Two inductive sensors M12 × 1 watch the cams of an angle dial, and a bracket on the machine's housing has to hold them at a gap of 1.5 mm, with a switching range of 2 mm. Measured from the dial's axis and the housing's face, the sensors stand upright below the axis, 19 and 44 mm out, with their noses 71.5 mm down and their threads reaching to 116.5 mm; each is gripped by two nuts 17 mm across flats and 4 mm high. The housing has M5 threads 119 mm below the axis, 14 mm to either side, and the room ends at a cable clip 150 mm below it. Sixty a year are wanted, for a dusty workshop.

An angle of 4 mm sheet does this: one leg on the housing, and a shelf for the sensors. It is S235, laser-cut, bent and zinc-plated; the holes are drilled in a jig after the bend, so that its tolerance does not move the sensors.

The shelf's top lies 95 mm below the axis, which puts it and both nuts well within the sensors' threads, and the gap is set by turning the nuts. The holes are 12.5 mm. The inner nut stays clear of the bend, whose outside radius is 8 mm.

The shelf is 58 mm long and 44 mm wide. If somebody leans on the outer sensor with 100 N, it gives about 0.15 mm, and the gap stays within range.

The other leg hangs down 34 mm. Its two screws lie 14 mm off the middle, so a key reaches them past the sensors' bodies.

CAD program (OpenSCAD, mm):

```openscad
// Sensor bracket. Holes for two barrel sensors M12 x 1.
// Origin on the housing's face, level with the shelf's top, 95 straight below the dial's axis; x points away from the housing, z up.

$fn = 96;
eps = 0.01;

CLEAR_M5 = 5.5;
INNER = 1770;
HOUSING_T = 40;
OUTER = INNER + HOUSING_T;
DIAL_X = 1822;
SENSOR_XS = [DIAL_X + 7, DIAL_X + 32];
SENSOR_SHELF_Z = 805;
SENSOR_SCREWS = [for (y = [-14, 14]) [y, SENSOR_SHELF_Z - 24]];
SENSOR_BRACKET_T = 4;
SENSOR_HOLE = 12.5;

t = SENSOR_BRACKET_T;
width = 44;
length = 58;
height = 34;

// Points of an arc about c, from angle a to angle b.
function arc(c, r, a, b, n = $fn / 4) =
    [for (i = [0 : n]) let (w = a + (b - a) * i / n) c + r * [cos(w), sin(w)]];

// The bent strip, seen from the side: x along the shelf, y up.
module outline() {
    bend = [2 * t, -2 * t];
    polygon(concat(
        [[0, -height]],
        arc(bend, 2 * t, 180, 90),
        [[length, 0], [length, -t]],
        arc(bend, t, 90, 180),
        [[t, -height]]
    ));
}

difference() {
    rotate([90, 0, 0])
        linear_extrude(width, center = true)
            outline();

    // sensors
    for (x = SENSOR_XS)
        translate([x - OUTER, 0, -t - eps])
            cylinder(d = SENSOR_HOLE, h = t + 2 * eps);

    // screws
    for (s = SENSOR_SCREWS)
        translate([-eps, s[0], s[1] - SENSOR_SHELF_Z])
            rotate([0, 90, 0])
                cylinder(d = CLEAR_M5, h = t + 2 * eps);
}
```
